- Supports the motor end of a ball screw; one on each of two axes of a router. Datums: the screw's axis and the inner face of the motor's plate.
- Bearing: type 6000, 10 x 26 x 8 mm, held on the screw by a circlip. Its far face is 34 mm from the plate. It must slide endwise as the screw warms.
- Between bearing and plate turns a coupling, 25 mm across, that reaches 22 mm out from the plate. Its clamp screw must be reached by key from the side.
- Plate: 15 mm aluminium with a 28 mm hole on the axis; it may be tapped and reamed round that.
- Moving parts pass close by. They leave 26 mm from the axis one way and 20.5 mm the other.
- Load: about 3 N of screw weight at 800 rpm, no thrust.
- Nothing may be shimmed. 1,600 a year.

The bearing has to stand off the plate with a coupling behind it, so the part is a U: a web for the bearing and two legs that straddle the coupling.

The gap between the legs is 29 mm wide and 24 mm deep, which leaves 2 mm round the coupling and 2 mm past its end. The other two sides are open, and a key reaches the clamp screw there.

The web is 10 mm thick and bored 26 mm H7 right through. With no shoulder in it, the bearing can follow the screw's growth. Outside, 50 x 36 mm keeps inside the moving parts' path and leaves 5 mm of wall between the bore and the two open sides. The bore's thinnest walls are the 3 mm toward the screw heads' counterbores, and outside those 1 mm is left; under 3 N that is enough.

An M4 screw runs down each leg, its head sunk 6 mm. Two 4 mm dowel holes in the feet, set diagonally, fix the position. I mill the part from 6061 and cut feet, dowel holes and bore in one set-up, so the bearing lands on the screw's axis without adjustment.

CAD program (FreeCAD, mm):

```python
"""Bearing bridge. The origin is on the screw's axis, at the web's outer face; z runs toward the motor's plate, on which the feet stand at z = 34."""

import FreeCAD as App
import Part
from FreeCAD import Vector

UP, DOWN = Vector(0, 0, 1), Vector(0, 0, -1)
FLOAT_OD = 26
BRIDGE_W, BRIDGE_H, BRIDGE_L, BRIDGE_WEB, BRIDGE_GAP, BRIDGE_R, BRIDGE_SCREW_PITCH, BRIDGE_SINK = 50, 36, 34, 10, 29, 1, 40, 6
BRIDGE_DOWEL = (20, 12)
CLEAR = {2: 2.4, 3: 3.4, 4: 4.5, 5: 5.5, 6: 6.6, 8: 9}
COUNTERBORE = {3: 6, 4: 8, 5: 10, 6: 11}
DOWEL_D = 4
DOWEL_L = 12
DOWEL_DRILL = 3.8
SIDES = (-1, 1)

# Each place is a point on the surface and the direction into the material
BRIDGE_SCREWS = [(Vector(s * BRIDGE_SCREW_PITCH / 2, 0, 0), UP) for s in SIDES]
BRIDGE_DOWELS = [(Vector(s * BRIDGE_DOWEL[0], s * BRIDGE_DOWEL[1], BRIDGE_L), DOWN) for s in (1, -1)]


def bore(part, d, depth, places):
    for point, direction in places:
        part = part.cut(Part.makeCylinder(d / 2, depth, point, direction))
    return part


def seat(part, d, depth, places, lead=0.5):
    """A bore with a lead-in."""
    part = bore(part, d, depth, places)
    for point, direction in places:
        part = part.cut(Part.makeCone(d / 2 + lead, d / 2, lead, point, direction))
    return part


def drilled(part, d, depth, places):
    """A blind hole that ends in the drill's point."""
    part = bore(part, d, depth, places)
    for point, direction in places:
        part = part.cut(Part.makeCone(d / 2, 0, 0.3 * d, point + direction * depth, direction))
    return part


def dowelled(part, places, d=DOWEL_D):
    """Blind holes, reamed H7."""
    part = drilled(part, DOWEL_DRILL, DOWEL_L / 2 + 2, places)
    return seat(part, d, DOWEL_L / 2 + 1, places, 0.3)


def counterbored(part, m, depth, places, sink):
    part = bore(part, CLEAR[m], depth, places)
    return bore(part, COUNTERBORE[m], sink, places)


bridge = Part.makeBox(BRIDGE_W, BRIDGE_H, BRIDGE_L, Vector(-BRIDGE_W / 2, -BRIDGE_H / 2, 0))
gap = Part.makeBox(BRIDGE_GAP, BRIDGE_H, BRIDGE_L, Vector(-BRIDGE_GAP / 2, -BRIDGE_H / 2, BRIDGE_WEB))
gap = gap.makeFillet(BRIDGE_R, [e for e in gap.Edges if e.BoundBox.YLength > BRIDGE_H / 2 and e.BoundBox.ZLength < 1])
bridge = bridge.cut(gap)
bridge = seat(bridge, FLOAT_OD, BRIDGE_L, [(Vector(0, 0, 0), UP)])  # bearing 6000, free to slide
bridge = counterbored(bridge, 4, BRIDGE_L, BRIDGE_SCREWS, BRIDGE_SINK)
bridge = dowelled(bridge, BRIDGE_DOWELS)

result = bridge.removeSplitter()
Part.show(result)
```
